A small robot arm stands on four round steel pillars, 5 mm in diameter, above an 8 mm plywood deck, and this part goes between pillars and deck. The pillars are on an 80 mm circle about the arm's upright axis, 90° apart, and M3 bolts from under the deck pull them down. On the axis, a cable grommet stands 1.5 mm proud of the deck with a 20 mm collar. The arm's weight and sample tip the stand by about 0.6 N m, in any direction. It is used indoors, in plain view of students, and 50 are made a year.

The plywood is the weak partner. A 5 mm pillar with a bolt hole has only about 10.6 mm² of foot, so 500 N of bolt tension would press with 47 MPa and sink into the wood. Tipping adds little: 0.6 N m over 80 mm is 7.5 N on a pillar.

One flat disc under all four feet spreads that pressure and keeps them in one plane. I cut it by laser from 3 mm 5052 sheet, which needs no tool and no bend, and powder coat it.

At 128 mm across it reaches 24 mm beyond the pillars' circle, so each foot has metal all round. The 22 mm centre hole clears the grommet's collar by 1 mm, and the disc lies flat on the deck. Four 3.4 mm holes leave the M3 bolts free to line up with the deck.

CAD program (CadQuery, mm):

```python
"""Base disc."""

import cadquery as cq

CLEAR = {2: 2.2, 2.5: 2.7, 3: 3.4, 4: 4.5, 5: 5.5, 6: 6.6}
BASE_D, BASE_T = 128, 3
BASE_BORE = 22  # round the grommet
POST_PCD = 80

result = (
    cq.Workplane("XY")
    .circle(BASE_D / 2)
    .circle(BASE_BORE / 2)
    .extrude(BASE_T)
    .faces(">Z")
    .workplane(origin=(0, 0, BASE_T))
    .polarArray(POST_PCD / 2, 0, 360, 4)
    .hole(CLEAR[3])
)
```
